Each grip of an arm trainer rides on a carriage that must be tied to one strand of an endless toothed belt. Datum: carriage centre, x along the belt, z up, in mm.

- Carriage underside: flat, at z = -22. Two M5 cap screws, 65 long, come up from below at x = ±16, y = 0, and hold the whole stack up to the grip's load cell. Their heads must seat at z = -36.
- Belt: HTD 5M, 15 wide, from z = -38 to -23. Tooth roots at y = -20.1, back at y = -21.8, teeth toward +y.
- A flat plate, 3 thick and 60 long, presses on the belt's back and is screwed to this part.
- The other strand runs at y = +20.1, its teeth pointing inward, and must pass freely.
- Pull along the belt: 100 N, both ways, without slip.
- Position must be adjustable by whole teeth.
- 40 a year.

Friction alone could creep and spoil the symmetry of the two grips, so the belt's teeth lock into the part. Eleven grooves at 5 mm pitch, 3 mm wide and 2.2 mm deep, share the 100 N at about 9 N a tooth. The belt's next teeth stand at x = ±30, right on the end faces, and half of each, 1.5 mm, would land on solid metal and keep the belt from lying flat. So two more such grooves, at x = ±30, are open to the end faces; they only give room, and aren't counted in the 9 N.

It is milled from 6061-T6, 60 mm long. The grooves run out at the top, so a cutter makes them in straight passes, and they end just below the belt's lower edge. Their ends are round, so the full 3 mm width runs down to that edge, z = -38, and the round ends to z = -39.5. Grooves 1 mm shorter would be only 2.2 mm wide at the edge, and pinch the teeth there; these still leave 1 mm to the middle M3 thread. Under the belt, three M3 threads take the pressing plate's screws. A lip along the bottom edge stands out by 1.7 mm, the thickness of the belt's back, so the plate tightens parallel instead of tilting.

The two M5 screws pass through 5.5 mm holes and seat at z = -36 in 9.5 mm counterbores, so their heads are sunk in the body. The back ends at y = 9, which leaves about 9 mm to the teeth of the other strand. Turned half round, the same piece serves the other grip.

The model, in build123d:

```python
"""Belt clamp."""

import math
from build123d import *

TEETH = 26
PITCH = 5
PULLEY_R = TEETH * PITCH / math.pi / 2 - 0.57
BELT_W, BELT_T, BELT_Z = 15, 1.7, -38
CARRIAGE_H = 36
TRAY_T = 4
TRAY_TOP = CARRIAGE_H / 2 + TRAY_T
CELL_BOLTS = (-16, 16)
CLAMP_L = 60
CLAMP_BACK = 9
CLAMP_BOTTOM = -49
CLAMP_HEEL = 3
CLAMP_SEAT = -36
CLAMP_SCREWS, CLAMP_SCREW_Z = (-22, 0, 22), -42
CLEAR = {3: 3.4, 4: 4.5, 5: 5.5, 6: 6.6, 8: 9, 12: 12.5}
REARWARD = (0, 1, 0)
DOWN = (0, 0, -1)


def aim(point, way):
    """A place whose Z points that way: here, the way a hole is drilled."""
    return Location(Plane(point, z_dir=way))


def rounded(corners):
    """A face from (x, y) or (x, y, radius) corners."""
    face = Face(Wire.make_polygon([c[:2] for c in corners]))
    for x, y, radius in (c for c in corners if len(c) == 3 and c[2]):
        face = face.fillet_2d(radius, [face.vertices().sort_by_distance((x, y, 0))[0]])
    return face if face.normal_at().Z > 0 else -face


def drills(points, way, diameter, depth):
    """Holes that enter at these points and run that way."""
    return [aim(p, way) * Solid.make_cylinder(diameter / 2, depth) for p in points]


CLAMP_TEETH = [k * PITCH for k in range(-6, 7)]  # the outer two grooves are open to the end faces
CLAMP_GROOVE_W, CLAMP_GROOVE_D, CLAMP_GROOVE_END, CLAMP_BORE = 3, 2.2, BELT_Z, 9.5  # the grooves keep their full width down to the belt's lower edge

face, heel = -PULLEY_R, CLAMP_BOTTOM + CLAMP_HEEL
with BuildPart() as piece:
    extrude(Plane.YZ * rounded([(face, -TRAY_TOP), (face, heel), (face - BELT_T, heel), (face - BELT_T, CLAMP_BOTTOM), (CLAMP_BACK, CLAMP_BOTTOM), (CLAMP_BACK, -TRAY_TOP)]), CLAMP_L / 2, both=True)
    with BuildSketch(Plane.XZ.offset(-face)):
        with Locations(*[(x, CLAMP_GROOVE_END + BELT_W) for x in CLAMP_TEETH]):
            SlotCenterToCenter(2 * BELT_W, CLAMP_GROOVE_W, rotation=90)
    extrude(amount=-CLAMP_GROOVE_D, mode=Mode.SUBTRACT)
    add(drills([(x, 0, -TRAY_TOP) for x in CELL_BOLTS], DOWN, CLEAR[5], 30) + drills([(x, 0, CLAMP_SEAT) for x in CELL_BOLTS], DOWN, CLAMP_BORE, 30), mode=Mode.SUBTRACT)
    add(drills([(x, face, CLAMP_SCREW_Z) for x in CLAMP_SCREWS], REARWARD, 3, 7), mode=Mode.SUBTRACT)

result = piece.part
```
